Upper housing of a hobby servo, 30,000 a year. Origin: centre of the 40.5 x 20.5 mm footprint, on the servo's floor.
- Sits on a deck at 20.2, located by two spigots, 1.8 x 2 high, at (4.2, ±7.7).
- Holds a 6 x 10 x 2.5 bearing at x = -10 from 28.45 (155 N), a 5.8 x 0.7 shaft ring above it, and 1.8 long bushes, 5 and 3 across, at x = 0.25 and 8.5 from 28.35.
- Clears wheels of radius 8.18 (x = -10, to 25.5), 6.71 (x = 0.25, to 28.1) and 6.77 (x = 8.5, to 21.1).
- Stops a 2.5 pin, 5.4 from the output axis and reaching 28.1, at ±95° from -x: 246 N.
- Screws: four 2 mm from below at (±17.1, ±7.1), ending at 27; two 1.7 x 14 from above at (-2.75, ±8.1), ending at 15.8.
- Mounting holes on 48 x 10; splashes.
- Rings: 1.7 x 0.4 under the heads of the two top screws, and one of 0.6 cord in a groove of the deck, under the cover's rim.
- Carries a 10 x 15.7 x 0.2 label on top.

The cover must place a bearing and two bushes exactly over the deck. I mould it in PA6-GF30, which 30,000 a year pays for, with all the seats and spigot holes on one core, so their spacing does not depend on how the mould closes.

One spigot enters a 1.81 mm hole. The other enters a slot 0.2 mm longer, so a small error in pitch cannot jam them. The bearing seat is 9.97 mm, a 0.03 press; 155 N over 10 x 2.5 is 6 MPa. Ribs 0.9 mm thick tie the bosses to each other and to the walls.

Two blocks begin at 25.8, just above the output wheel, and cradle the stop pin. The bearing goes in past them, so they meet only the outer 1.5 mm of the pin, up to its end chamfer: 246 / (1.5 x 2.05) = 80 MPa. The long screws get 6.8 mm of nylon to form threads in. The ears are 2.5 mm thick, with slotted holes and a low rib.

The part in FreeCAD (millimetres):

```python
"""Top cover."""

import math
import FreeCAD as App
import Part
from FreeCAD import Vector

BODY_L, BODY_W, BODY_H, CORNER_R = 40.5, 20.5, 31.0, 0.8
COVER_Z0 = 20.2
DRAFT, SEAM_DRAFT, SHUT_OFF, STEP_TAPER = 1.0, 0.6, 3.0, 30
DRAFT_STOCK, SLIP = 0.1, 0.04  # what a boss loses to its draft, and the play of a slip fit
OUTPUT_X = -10.0
WALL, ROOF = 1.25, 1.2
BORE_L, BORE_W, BORE_R = BODY_L - 2 * WALL, BODY_W - 2 * WALL, 1.9  # inside of the cover at its mouth
LEAD_IN = 0.3
SPIGOT_X, SPIGOT_Y, SPIGOT_D, SPIGOT_H, SPIGOT_PLAY, SPIGOT_CORE_Z = 4.2, 7.7, 1.8, 2.0, 0.01, 27.2  # two spigots of the deck, a push fit in the top cover, set it to the deck
COLUMN_R = 1.8
CASE_SCREW_X, CASE_SCREW_Y, CASE_SCREW_Z = 17.1, 7.1, 3.0
CASE_SCREW_D = 2.0
CASE_SCREW_L = 24.0
TOP_SCREW_X = -2.75
TOP_SCREW_Y = 8.1
TOP_SCREW_Z = 29.8
TOP_SCREW_SEAT_D = 3.8
SEAT_CAP_R = 2.9
SMALL_SCREW_HOLE = 1.9
SMALL_BOSS_R = 1.7
PILOT, TIP_ROOM = 0.8, 0.7  # core hole of a thread-forming screw, as a share of its size, and room past its tip
EAR_SPAN, EAR_W, EAR_Z0, EAR_T, EAR_R = 54.0, 19.4, 22.9, 2.5, 2.0
MOUNT_PITCH, MOUNT_D, MOUNT_SLOT, SLOT_LIP_R = (48.0, 10.0), 4.5, 2.4, 0.3  # standard servo bay, holes on 48 x 10
EAR_RIB_SPAN, EAR_RIB_W, EAR_RIB_H = 50.6, 1.0, 0.5
COVER_DRAFT, COVE_R, EDGE_R, BLEND_R = 1.5, 0.9, 0.3, 0.2
SHOULDER_Z, SHOULDER_CHAMFER, SHOULDER_KNEE_X, SHOULDER_END_Z = 28.9, 1.9, 3.0, 27.2
PLATEAU_R, SLOPE_X, SLOPE_ANGLE, CREST_R = 9.35, 15.2, 38, 2.0
PANEL_X, PANEL_L, PANEL_W, PANEL_DEPTH = 17.4, 3.0, 16.4, 0.25
BOSS_D, BOSS_H, BOSS_STEP_D, BOSS_STEP_H = 13.0, 1.25, 11.0, 0.15
BOSS_RIBS, BOSS_RIB_R, BOSS_RIB_L, BOSS_RIB_W, BOSS_RIB_H, BOSS_RIB_END_H = 6, 8.5, 3.0, 0.8, 1.0, 0.25
FRAME_X, FRAME_L, FRAME_W, FRAME_H = 7.9, 11.7, 17.3, 1.0
LABEL_L = 10.0
LABEL_W = 15.7
LABEL_R = 0.5
LABEL_RECESS = 0.3
RIB_T, RIB_Z = 0.9, 28.7
STOP_Z, STOP_CORE_X, STOP_CORE_Y, STOP_CORE_D = 25.8, -6.2, 6.9, 2.0
SEAT_PLAY = 0.1


class Teeth:
    """Involute spur teeth, and the levels between which they stand."""

    def __init__(self, module, count, shift, z0, z1, addendum=1):
        self.module = module
        self.count = count
        self.shift = shift
        self.z0 = z0
        self.z1 = z1
        self.addendum = addendum

    @property
    def pitch_r(self):
        return self.module * self.count / 2

    @property
    def tip_r(self):
        return self.pitch_r + self.module * (self.addendum + self.shift)


LOADED_SHIFT, END_PLAY, TIP_GAP = 0.15, 0.15, 0.2
SECOND_PINION = Teeth(0.3, 12, LOADED_SHIFT, 25.5, 28.2)
THIRD_WHEEL = Teeth(0.3, 43, -LOADED_SHIFT, 25.8, 28.1)
THIRD_PINION = Teeth(0.5, 10, LOADED_SHIFT, 21.4, THIRD_WHEEL.z0)
OUTPUT_WHEEL = Teeth(0.5, 31, -LOADED_SHIFT, THIRD_PINION.z0, 25.5)
CENTRE_X = OUTPUT_X + OUTPUT_WHEEL.pitch_r + THIRD_PINION.pitch_r
SECOND_X = CENTRE_X + THIRD_WHEEL.pitch_r + SECOND_PINION.pitch_r
BREAK = 0.1
SEAT_PRESS = 0.03
CENTRE_BUSH_D, SHORT_BUSH_D = 5.0, 3.0
BUSH_L, BUSH_PRESS, BUSH_WALL = 1.8, 0.03, 1.2
BUSH_Z0 = SECOND_PINION.z1 + END_PLAY
BEARING_D = 10.0
BEARING_W = 2.5
UPPER_BEARING_Z = 28.45
RELIEF = 0.2
SHAFT_HOLE = 6.3
STOP_PIN_D = 2.5
STOP_PIN_R = 5.4
STOP_ANGLE = 95
GLAND_D = 7.15
GLAND_H = 0.85
TOP_GLAND_D = 2.65
TOP_GLAND_H = 0.32
OUTPUT = [(OUTPUT_X, 0)]
PINS = [(CENTRE_X, 0), (SECOND_X, 0)]
TOP_SCREWS = [(TOP_SCREW_X, side * TOP_SCREW_Y) for side in (-1, 1)]
CASE_SCREWS = [(end * CASE_SCREW_X, side * CASE_SCREW_Y) for end in (-1, 1) for side in (-1, 1)]
SPIGOTS = [(SPIGOT_X, side * SPIGOT_Y) for side in (-1, 1)]
GLAND_Z0 = UPPER_BEARING_Z + BEARING_W


def polar(radius, angle):
    return radius * math.cos(angle), radius * math.sin(angle)


def loop(z, arcs):
    """A closed wire at level z, of arcs (x, y, radius, start, end) joined by straight lines."""
    runs = []
    for x, y, radius, start, end in arcs:
        run = []
        for angle in (start, (start + end) / 2, end):
            dx, dy = polar(radius, math.radians(angle))
            run.append(Vector(x + dx, y + dy, z))
        runs.append(run)
    edges = []
    for run, following in zip(runs, runs[1:] + runs[:1]):
        edges.append(Part.Arc(*run).toShape())
        if run[2].distanceToPoint(following[0]) > 1e-6:
            edges.append(Part.makeLine(run[2], following[0]))
    return Part.Wire(edges)


def outline(z, length, width, radius, x=0.0, y=0.0):
    """A rounded rectangle at level z."""
    dx, dy = length / 2 - radius, width / 2 - radius
    return loop(z, [(x + dx, y + dy, radius, 0, 90), (x - dx, y + dy, radius, 90, 180),
                    (x - dx, y - dy, radius, 180, 270), (x + dx, y - dy, radius, 270, 360)])


def rectangle(z, length, width, x=0.0):
    """A sharp rectangle at level z."""
    dx, dy = length / 2, width / 2
    return Part.makePolygon([Vector(x - dx, -dy, z), Vector(x + dx, -dy, z), Vector(x + dx, dy, z),
                             Vector(x - dx, dy, z), Vector(x - dx, -dy, z)])


def drafted(plan, z0, z1, angle):
    """A plan drawn from level z0 to level z1, narrowing by that angle of draft."""
    inset = abs(z1 - z0) * math.tan(math.radians(angle))
    return Part.makeLoft([plan(z0, 0), plan(z1, inset)], True, True)


def block(z0, z1, length, width, radius, angle, x=0.0, y=0.0):
    """A rounded rectangle drawn from level z0 to level z1 with draft."""
    return drafted(lambda z, inset: outline(z, length - 2 * inset, width - 2 * inset, radius - inset, x, y), z0, z1, angle)


def discs(z, diameter, places, height, angle=0.0):
    """Round solids from level z, up or down, narrowing by that angle of draft."""
    radius, rise = diameter / 2, abs(height)
    direction = Vector(0, 0, 1 if height > 0 else -1)
    if angle == 0:
        return [Part.makeCylinder(radius, rise, Vector(x, y, z), direction) for x, y in places]
    end_radius = radius - rise * math.tan(math.radians(angle))
    return [Part.makeCone(radius, end_radius, rise, Vector(x, y, z), direction) for x, y in places]


def corners(z0, z1, radius, angle):
    """Blocks in the four corners, rounded about the case screws."""
    return [block(z0, z1, 6 * radius, 6 * radius, radius, angle,
                  end * (CASE_SCREW_X + 2 * radius), side * (CASE_SCREW_Y + 2 * radius))
            for end in (-1, 1) for side in (-1, 1)]


def side_bosses(z0, z1, radius, x, y, angle):
    """A boss on each long wall, rounded about (x, y) and (x, -y)."""
    return [block(z0, z1, 2 * radius, 4 * radius, radius, angle, x, side * (y + radius)) for side in (-1, 1)]


def section(*points):
    """Half a section, as (radius, z), revolved about Z."""
    corner_points = [Vector(x, 0, z) for x, z in points]
    half = Part.Face(Part.makePolygon(corner_points + corner_points[:1]))
    return half.revolve(Vector(0, 0, 0), Vector(0, 0, 1), 360)


def roof_line(inset):
    """All that lies below the top cover's shoulder, inset from its skin."""
    end, top = BODY_L / 2, SHOULDER_Z - inset
    corner = SHOULDER_CHAMFER - end + inset * math.tan(math.radians(22.5))
    points = [Vector(x, -BODY_W, z) for x, z in (
        (end, SHOULDER_END_Z - inset), (end + 1, 0), (-end - 1, 0), (-end - 1, top - corner - end - 1),
        (corner, top), (SHOULDER_KNEE_X, top))]
    # The arc leaves the knee level and falls to the end
    run, drop = end - SHOULDER_KNEE_X, SHOULDER_Z - SHOULDER_END_Z
    half_turn = math.atan2(drop, run)
    radius = run / math.sin(2 * half_turn)
    middle = Vector(SHOULDER_KNEE_X + radius * math.sin(half_turn), -BODY_W, top - radius * (1 - math.cos(half_turn)))
    arc = Part.Arc(points[-1], middle, points[0]).toShape()
    side = Part.Face(Part.Wire(Part.makePolygon(points).Edges + [arc]))
    return side.extrude(Vector(0, 2 * BODY_W, 0))


def above_slope(drop):
    """All that lies above the slope at the +X end, lowered by drop."""
    end, fall = BODY_L / 2 + 1, math.tan(math.radians(SLOPE_ANGLE))
    points = [Vector(x, -BODY_W, z) for x, z in (
        (SLOPE_X - 1, BODY_H + fall - drop), (end, BODY_H - (end - SLOPE_X) * fall - drop), (end, BODY_H + 2))]
    side = Part.Face(Part.makePolygon(points + points[:1]))
    return side.extrude(Vector(0, 2 * BODY_W, 0))


def plateau(z, inset):
    """Plan of the raised top, round about the output."""
    radius, end = PLATEAU_R - inset, BODY_L / 2 - EDGE_R - inset
    start, finish = Vector(OUTPUT_X, radius, z), Vector(OUTPUT_X, -radius, z)
    arc = Part.Arc(start, Vector(OUTPUT_X - radius, 0, z), finish).toShape()
    sides = Part.makePolygon([finish, Vector(end, -radius, z), Vector(end, radius, z), start])
    return Part.Wire([arc] + sides.Edges)


def ear_outline(z, inset):
    """Plan of the ears, with their slotted holes."""
    hole_x, hole_r = MOUNT_PITCH[0] / 2, MOUNT_D / 2 + inset
    lip_y, lip_r = MOUNT_SLOT / 2 + SLOT_LIP_R, SLOT_LIP_R - inset
    reach = MOUNT_D / 2 + SLOT_LIP_R
    lip_x = hole_x + math.sqrt(reach ** 2 - lip_y ** 2)
    lip_angle = math.degrees(math.asin(lip_y / reach))
    end_x = EAR_SPAN / 2 - SLOT_LIP_R
    corner_x, corner_y = EAR_SPAN / 2 - EAR_R, EAR_W / 2 - EAR_R
    arcs = [(corner_x, -corner_y, EAR_R - inset, -90, 0)]
    for y in (-MOUNT_PITCH[1] / 2, MOUNT_PITCH[1] / 2):
        arcs += [(end_x, y - lip_y, lip_r, 0, 90),
                 (lip_x, y - lip_y, lip_r, 90, 180 - lip_angle),
                 (hole_x, y, hole_r, -lip_angle, lip_angle - 360),
                 (lip_x, y + lip_y, lip_r, 180 + lip_angle, 270),
                 (end_x, y + lip_y, lip_r, 270, 360)]
    arcs.append((corner_x, corner_y, EAR_R - inset, 0, 90))
    arcs += [(-x, -y, radius, start + 180, end + 180) for x, y, radius, start, end in arcs]
    return loop(z, arcs)


def edges_at(shape, z):
    """The edges of a shape that lie at level z, in order of X."""
    level = [edge for edge in shape.Edges if abs(edge.CenterOfMass.z - z) < BREAK / 10]
    return sorted(level, key=lambda edge: edge.CenterOfMass.x)


def gear_room():
    """The hollow of the top cover, round its bosses and ribs."""
    back, stop_y = polar(STOP_PIN_R, math.radians(STOP_ANGLE))
    stop_x = OUTPUT_X - back
    room = block(COVER_Z0, BODY_H, BORE_L, BORE_W, BORE_R, DRAFT)
    room = room.common(roof_line(ROOF))
    room = room.fuse(drafted(lambda z, inset: plateau(z, WALL + inset), EAR_Z0, BODY_H - ROOF, DRAFT)).removeSplitter()
    room = room.cut(above_slope(ROOF / math.cos(math.radians(SLOPE_ANGLE))))
    # Screw columns
    room = room.cut(corners(BODY_H, COVER_Z0, COLUMN_R + DRAFT_STOCK, SEAM_DRAFT))
    for x, y in (TOP_SCREWS[1], SPIGOTS[1]):
        room = room.cut(side_bosses(BODY_H, COVER_Z0, SMALL_BOSS_R + DRAFT_STOCK, x, y, SEAM_DRAFT))
    room = room.fuse(discs(COVER_Z0, 2 * (THIRD_WHEEL.tip_r + TIP_GAP + DRAFT_STOCK), PINS[:1],
                           UPPER_BEARING_Z - COVER_Z0, SEAM_DRAFT)).removeSplitter()
    room = room.cut(side_bosses(BODY_H, UPPER_BEARING_Z, SEAT_CAP_R, TOP_SCREW_X, TOP_SCREW_Y, DRAFT))
    # Bosses of the bearing and the bushes, tied to each other and to the walls
    room = room.cut(discs(BODY_H, BOSS_D, OUTPUT, UPPER_BEARING_Z - BODY_H, DRAFT))
    for place, bush_d in zip(PINS, (CENTRE_BUSH_D, SHORT_BUSH_D)):
        room = room.cut(discs(BODY_H, bush_d + 2 * BUSH_WALL, [place], UPPER_BEARING_Z - BODY_H, DRAFT))
    ties = [Part.makeBox(SECOND_X - OUTPUT_X, RIB_T, BODY_H - RIB_Z, Vector(OUTPUT_X, -RIB_T / 2, RIB_Z))]
    for x, y in PINS:
        ties.append(Part.makeBox(RIB_T, BODY_W, BODY_H - RIB_Z, Vector(x - RIB_T / 2, -BODY_W / 2, RIB_Z)))
    room = room.cut(ties).removeSplitter()
    # The two cored blocks that cradle the stop pin, and the output wheel's way past the columns
    stop_l, stop_mid = TOP_SCREW_X - stop_x, (TOP_SCREW_X + stop_x) / 2
    stops = drafted(lambda z, inset: rectangle(z, stop_l - 2 * inset, BODY_W - 2 * inset, stop_mid), BODY_H, STOP_Z, SEAM_DRAFT)
    stops = stops.cut(discs(BODY_H, BEARING_D + RELIEF, OUTPUT, STOP_Z - BODY_H, -SEAM_DRAFT))
    stops = stops.cut(discs(BODY_H, 2 * (THIRD_WHEEL.tip_r + 2 * TIP_GAP), PINS[:1], STOP_Z - BODY_H, -SEAM_DRAFT))
    room = room.cut(stops)
    room = room.fuse(discs(STOP_Z, STOP_PIN_D + SLIP, [(stop_x, stop_y), (stop_x, -stop_y)], UPPER_BEARING_Z - STOP_Z))
    room = room.fuse(discs(STOP_Z, STOP_CORE_D, [(STOP_CORE_X, STOP_CORE_Y), (STOP_CORE_X, -STOP_CORE_Y)],
                           BODY_H - ROOF - STOP_Z, DRAFT))
    room = room.fuse(discs(COVER_Z0, 2 * (OUTPUT_WHEEL.tip_r + TIP_GAP), OUTPUT, STOP_Z - COVER_Z0, SEAM_DRAFT)).removeSplitter()
    # Seats of the bearing, the shaft seal and the bushes
    bore = (BEARING_D - SEAT_PRESS) / 2
    seat = section((0, UPPER_BEARING_Z), (bore + BREAK, UPPER_BEARING_Z), (bore, UPPER_BEARING_Z + LEAD_IN), (bore, GLAND_Z0),
                   (GLAND_D / 2, GLAND_Z0), (GLAND_D / 2, GLAND_Z0 + GLAND_H), (0, GLAND_Z0 + GLAND_H))
    room = room.fuse(seat.translated(Vector(OUTPUT_X, 0, 0)))
    for place, bush_d in zip(PINS, (CENTRE_BUSH_D, SHORT_BUSH_D)):
        room = room.fuse(discs(UPPER_BEARING_Z, bush_d - BUSH_PRESS, [place], BUSH_Z0 + BUSH_L - UPPER_BEARING_Z))
    room = room.removeSplitter()
    # A hole and a slot for the deck's spigots, cored out above them
    fit = SPIGOT_D + SPIGOT_PLAY
    slot = Part.Face(outline(COVER_Z0, fit, fit + RELIEF, fit / 2, *SPIGOTS[1])).extrude(Vector(0, 0, SPIGOT_H + LEAD_IN))
    room = room.fuse(discs(COVER_Z0, fit, SPIGOTS[:1], SPIGOT_H + LEAD_IN) + [slot])
    room = room.fuse(discs(COVER_Z0, SPIGOT_D - DRAFT_STOCK, SPIGOTS, SPIGOT_CORE_Z - COVER_Z0, DRAFT))
    return room.removeSplitter()


panel = Part.Face(outline(EAR_Z0, PANEL_L, PANEL_W, LABEL_R, PANEL_X)).extrude(Vector(0, 0, BODY_H - EAR_Z0))
panel = panel.common(above_slope(PANEL_DEPTH))

ears = drafted(ear_outline, EAR_Z0, EAR_Z0 + EAR_T, DRAFT)
ears = ears.makeFillet(BLEND_R, edges_at(ears, EAR_Z0 + EAR_T))

raised = drafted(plateau, EAR_Z0 + EAR_T, BODY_H, SEAM_DRAFT)
raised = raised.cut(above_slope(0)).removeSplitter()
raised = raised.makeFillet(CREST_R, edges_at(raised, BODY_H)[-1:])
raised = raised.makeFillet(EDGE_R, edges_at(raised, BODY_H)[:-1])

rib = block(BODY_H, BODY_H + BOSS_RIB_H, BOSS_RIB_L, BOSS_RIB_W, EDGE_R, SHUT_OFF, BOSS_RIB_R - BOSS_RIB_L / 2)
rib = rib.cut(section((BOSS_D / 2 - EDGE_R, BODY_H + BOSS_RIB_H), (PLATEAU_R, BODY_H + BOSS_RIB_H),
                      (PLATEAU_R, BODY_H + BOSS_RIB_END_H), (BOSS_RIB_R, BODY_H + BOSS_RIB_END_H))).removeSplitter()
ribs = [rib.rotated(Vector(0, 0, 0), Vector(0, 0, 1), i * 360 / BOSS_RIBS).translated(Vector(OUTPUT_X, 0, 0))
        for i in range(BOSS_RIBS)]

skirt = drafted(lambda z, inset: rectangle(z, BODY_L - 2 * inset, BODY_W - 2 * inset), EAR_Z0, COVER_Z0, SEAM_DRAFT)
skirt_corners = [(end * BODY_L / 2, side * BODY_W / 2) for end in (-1, 1) for side in (-1, 1)]
skirt = skirt.cut(discs(EAR_Z0, 2 * COVE_R, skirt_corners, COVER_Z0 - EAR_Z0, -SEAM_DRAFT))

room, thread_end = gear_room(), CASE_SCREW_Z + CASE_SCREW_L - CASE_SCREW_D / 2

# Body, cut to the line of its shoulder; plateau and slope
cover = block(EAR_Z0, BODY_H, BODY_L, BODY_W, CORNER_R, COVER_DRAFT)
cover = cover.common(roof_line(0)).removeSplitter()
cover = cover.makeFillet(BLEND_R, [edge for edge in cover.Edges if edge.BoundBox.ZMin > EAR_Z0 + EAR_T
                                   and abs(edge.CenterOfMass.x - SHOULDER_KNEE_X) > BREAK])
cover = cover.fuse(raised).removeSplitter()
cover = cover.cut(panel)

# Output boss with its ribs, and the frame of the label
boss = discs(BODY_H, BOSS_D, OUTPUT, BOSS_H, DRAFT)[0]
boss = boss.makeFillet(BLEND_R, edges_at(boss, BODY_H + BOSS_H))
cover = cover.fuse(boss)
cover = cover.fuse(discs(BODY_H + BOSS_H, BOSS_STEP_D, OUTPUT, BOSS_STEP_H, STEP_TAPER))
cover = cover.fuse(ribs).removeSplitter()
frame = block(BODY_H, BODY_H + FRAME_H, FRAME_L, FRAME_W, LABEL_R, SHUT_OFF, FRAME_X)
frame = frame.makeFillet(BLEND_R, edges_at(frame, BODY_H + FRAME_H))
cover = cover.fuse(frame)
label = outline(BODY_H + FRAME_H, LABEL_L + 2 * SEAT_PLAY, LABEL_W + 2 * SEAT_PLAY, LABEL_R, FRAME_X)
cover = cover.cut(Part.Face(label).extrude(Vector(0, 0, -LABEL_RECESS)))

# Seats of the top screws and their rings
cover = cover.fuse(discs(SHOULDER_Z, TOP_SCREW_SEAT_D - DRAFT_STOCK, TOP_SCREWS, TOP_SCREW_Z - SHOULDER_Z)).removeSplitter()
cover = cover.cut(discs(BODY_H + DRAFT_STOCK, TOP_SCREW_SEAT_D + DRAFT_STOCK, TOP_SCREWS, TOP_SCREW_Z - BODY_H - DRAFT_STOCK, DRAFT))
cover = cover.cut(discs(TOP_SCREW_Z, TOP_GLAND_D, TOP_SCREWS, -TOP_GLAND_H)).removeSplitter()

# Ears with their ribs and slotted holes, and the skirt under them with its coved corners
cover = cover.fuse(ears).removeSplitter()
cover = cover.fuse(block(EAR_Z0 + EAR_T, EAR_Z0 + EAR_T + EAR_RIB_H, EAR_RIB_SPAN, EAR_RIB_W, EDGE_R, SHUT_OFF))
cover = cover.fuse(skirt).removeSplitter()

# Hollow and holes
cover = cover.cut(room)
cover = cover.cut(discs(GLAND_Z0, SHAFT_HOLE, OUTPUT, BEARING_W))
cover = cover.cut(discs(COVER_Z0, SMALL_SCREW_HOLE + DRAFT_STOCK, TOP_SCREWS, TOP_SCREW_Z - COVER_Z0, SEAM_DRAFT))
cover = cover.cut(discs(COVER_Z0, PILOT * CASE_SCREW_D, CASE_SCREWS, thread_end - COVER_Z0))
cover = cover.cut(discs(thread_end, PILOT * CASE_SCREW_D, CASE_SCREWS, CASE_SCREW_D / 2 + TIP_ROOM, SHUT_OFF))

result = cover.removeSplitter()
Part.show(result)
```
